Please design the housing of the outer, moving half of a magnetic air cylinder. It holds a row of ring magnets and steel yokes, 18.94 mm across, with a plastic bearing ring, a scraper and a spacer at each end.

From mid-length, these parts fill the housing to 16.5 mm each way. There a retaining ring for a 19 mm bore, 1 mm thick, holds them against about 110 N; its groove is 20 mm across.

The user's carriage bolts to one flat face with four M3 screws, 30 mm apart along the axis and 16 across, and pulls with up to 53.9 N along the axis. A label needs another flat face. Room is 28 x 28 mm and 40 mm long. The housing travels on another moving axis, so keep it light. It works indoors at -10 to 60 °C. We need 3,000 a year.

Steel would be heavy here and would also short-circuit the yokes that touch it, so the body is aluminium 6063-T6, anodised. A hollow extrusion gives the 25 mm square and its R2 edges, and leaves little metal to cut from the bore. At 38 mm long, it weighs about 35 g.

The 19 bore leaves 3 mm of wall at the flats. Each retaining ring groove is 1.15 wide and starts 1.5 mm from the end; beside the mouth's chamfer, 0.9 mm is left at the bore to take the thrust. Bore and grooves are cut in one chucking. The mouth is chamfered by 0.6, to 20.2 mm, which leads in the 18.94 mm parts.

The M3 holes are threaded 4.5 deep and drilled 5.3. At 8 mm off centre the drill ends within 0.4 mm of the bore, and 1 mm more would break through.

The model, in CadQuery:

```python
"""Slider body. Bore along z, load face +y."""

import math
import cadquery as cq

DRILL_POINT = 140
SLIDER_W, SLIDER_L, SLIDER_R = 25, 38, 2
SLIDER_BORE, SLIDER_MOUTH = 19, 0.6
CLIP_GROOVE_D, CLIP_GROOVE_W, CLIP_EDGE = 20, 1.15, 1.5  # groove to DIN 472, 19 x 1: 20 H11, and 1.1 to 1.24 wide
LOAD_ALONG, LOAD_ACROSS = 30, 16
LOAD_THREAD, LOAD_PITCH, LOAD_DEPTH, LOAD_DRILLED, LOAD_SINK = 3, 0.5, 4.5, 5.3, 3.3  # M3


def point_length(d):
    """Length of a drill's point."""
    return d / 2 / math.tan(math.radians(DRILL_POINT / 2))


core = LOAD_THREAD - LOAD_PITCH
load_face = cq.Workplane(cq.Plane((0, SLIDER_W / 2, 0), (1, 0, 0), (0, 1, 0)))

body = (
    cq.Workplane("XY")
    .box(SLIDER_W, SLIDER_W, SLIDER_L)
    .edges("|Z")
    .fillet(SLIDER_R)
    .faces(">Z")
    .workplane(origin=(0, 0, 0))
    .hole(SLIDER_BORE)
    .faces("<Z or >Z")
    .edges(cq.selectors.RadiusNthSelector(-1))
    .chamfer(SLIDER_MOUTH)
)

grooves = (
    cq.Workplane("XY")
    .pushPoints([(0, 0, way * (SLIDER_L / 2 - CLIP_EDGE - CLIP_GROOVE_W / 2)) for way in (-1, 1)])
    .cylinder(CLIP_GROOVE_W, CLIP_GROOVE_D / 2)
)
body = body.cut(grooves)

drill = (
    cq.Workplane("XZ")
    .polyline([
        (0, 0),
        (core / 2, 0),
        (core / 2, -LOAD_DRILLED),
        (0, -LOAD_DRILLED - point_length(core)),
    ])
    .close()
    .revolve(360, (0, 0), (0, 1))
    .val()
)
body = (
    body.copyWorkplane(load_face)
    .rarray(LOAD_ACROSS, LOAD_ALONG, 2, 2)
    .cskHole(LOAD_THREAD, LOAD_SINK, 90, LOAD_DEPTH)
    .copyWorkplane(load_face)
    .rarray(LOAD_ACROSS, LOAD_ALONG, 2, 2)
    .cutEach(lambda loc: drill.moved(loc), True)
)

result = body
```
